This plate closes the bottom of a router's cross carriage and holds the lower ends of the vertical guide rods and lead screw. Datum is the screw axis, y to the rear. The 12 mm rods, tapped M5 in their ends, stand at x = ±28; the screw turns in a 608 bearing (8 × 22 × 7).

Above the plate, two 20 mm cheeks centred at x = ±27.5 start at y = 18, and a 15 mm web at x = 0 starts at y = 35. All three have M4 threads at y = 41; their 4 mm dowels are at (±25, 24) and (0, 53). The tool slide comes down onto the upper face. The spindle body passes in front, its back at y = -30, and a fixture passes 18 mm below the upper face. Screw thrust is 94 N either way, 190 N at peak, and the rods bring 84 N sideways. Yearly need: 400, for dusty indoor use.

With 18 mm between the upper face and the fixture, 15 mm PVC plate leaves 3 mm clear. The front edge at y = -24 stays 6 mm behind the spindle.

The slide must land on a flat face, so the bearing and its two M4 retaining screws sit in a recess 40 mm wide and 4 mm deep. Under the bearing a 4 mm lip takes downward thrust: 190 N over π × 22 × 4 mm is 0.7 MPa in shear. Washers under the retaining screws take the upward thrust.

The rods stand in sockets 5 mm deep, with M5 screws from below. All lower heads are counterbored, so nothing hangs under the plate. Downward thrust levers the plate about its rear edge, 60 mm back: at peak 190 × 60/19 = 600 N, shared by three M4 screws.

The screw heads are routed from below, then every seat and the outline from above in one set-up, which keeps rods, bearing and dowels true to each other.

CAD program (CadQuery, mm):

```python
"""Z bottom plate."""

import cadquery as cq

PLATE = 15
THICK_PLATE = 20
CLEARANCE = {3: 3.4, 4: 4.5, 5: 5.5, 6: 6.6}
COUNTERBORE = {3: (6.5, 3.2), 4: (8, 4.5), 5: (9.5, 5.5)}  # diameter, depth
LEAD_IN = 0.5
PRESS = 0.08  # seats in PVC are this much under the ring that they take
DOWEL_D = 4
SCREW_BEARING = (8, 12.5, 22, 7)  # 608: bore, inner ring, outside, width
ROD_D = 12
Z_SOCKET = 5
END_RECESS_D, END_RECESS, END_LIP_D, RETAINER_R = 40, 4, 19, 14.5
END_SEAT = SCREW_BEARING[2] - PRESS
RETAINER_D = 4

RETAINERS = [(0, -RETAINER_R), (0, RETAINER_R)]
Z_Y = -59
Z_ROD_X = 28
Z_RODS = [(-Z_ROD_X, 0), (Z_ROD_X, 0)]
TOP_REAR = 60
TOP_FRONT_R = 15
CHEEK_INSIDE = 17.5
CHEEK_X, CHEEK_SCREW_Y, CHEEK_DOWEL_X, CHEEK_DOWEL_Y, WEB_DOWEL_Y = CHEEK_INSIDE + THICK_PLATE / 2, -18, 25, -35, -6
BOTTOM_W, BOTTOM_FRONT, BOTTOM_REAR, BOTTOM_R = 76, -24, TOP_REAR, 3
CARRIAGE_SCREWS = [(x, CHEEK_SCREW_Y - Z_Y) for x in (-CHEEK_X, 0, CHEEK_X)]
CARRIAGE_DOWELS = [(-CHEEK_DOWEL_X, CHEEK_DOWEL_Y - Z_Y), (0, WEB_DOWEL_Y - Z_Y), (CHEEK_DOWEL_X, CHEEK_DOWEL_Y - Z_Y)]

under = cq.Workplane("XY")
top = cq.Workplane("XY", origin=(0, 0, PLATE))


def end_bearing_seat():
    """A 608 bearing against a lip, in a recess that sinks its two retaining screws."""
    mouth = PLATE - END_RECESS
    lip = mouth - SCREW_BEARING[3]
    return (
        cq.Workplane("XZ")
        .polyline([
            (0, 0),
            (END_LIP_D / 2, 0),
            (END_LIP_D / 2, lip),
            (END_SEAT / 2, lip),
            (END_SEAT / 2, mouth - LEAD_IN),
            (END_SEAT / 2 + LEAD_IN, mouth),
            (END_RECESS_D / 2, mouth),
            (END_RECESS_D / 2, PLATE),
            (0, PLATE),
        ])
        .close()
        .revolve(360, (0, 0), (0, 1))
    )


# Rod sockets and dowel holes, with their lead-ins
plate = (
    cq.Workplane("XY", origin=(0, BOTTOM_FRONT, 0))
    .box(BOTTOM_W, BOTTOM_REAR - BOTTOM_FRONT, PLATE, centered=(True, False, False))
    .copyWorkplane(top)
    .pushPoints(Z_RODS)
    .cboreHole(CLEARANCE[5], ROD_D, Z_SOCKET)
    .copyWorkplane(top)
    .pushPoints(CARRIAGE_DOWELS)
    .hole(DOWEL_D)
    .faces(">Z").edges("%CIRCLE").chamfer(LEAD_IN)
)

# Rounded corners
plate = (
    plate
    .edges("|Z and <Y").fillet(TOP_FRONT_R)
    .edges("|Z and >Y").fillet(BOTTOM_R)
)

# Screws, with their heads sunk in the outer face
rod_head_d, rod_head_depth = COUNTERBORE[5]
carriage_head_d, carriage_head_depth = COUNTERBORE[4]
plate = (
    plate
    .copyWorkplane(top)
    .pushPoints(CARRIAGE_SCREWS)
    .hole(CLEARANCE[4])
    .copyWorkplane(under)
    .pushPoints(CARRIAGE_SCREWS)
    .circle(carriage_head_d / 2)
    .cutBlind(carriage_head_depth)
    .copyWorkplane(under)
    .pushPoints(Z_RODS)
    .circle(rod_head_d / 2)
    .cutBlind(rod_head_depth)
)

# Bearing seat and the threads of its retaining screws, at their major diameter
result = (
    plate
    .cut(end_bearing_seat())
    .copyWorkplane(top)
    .pushPoints(RETAINERS)
    .hole(RETAINER_D)
)
```
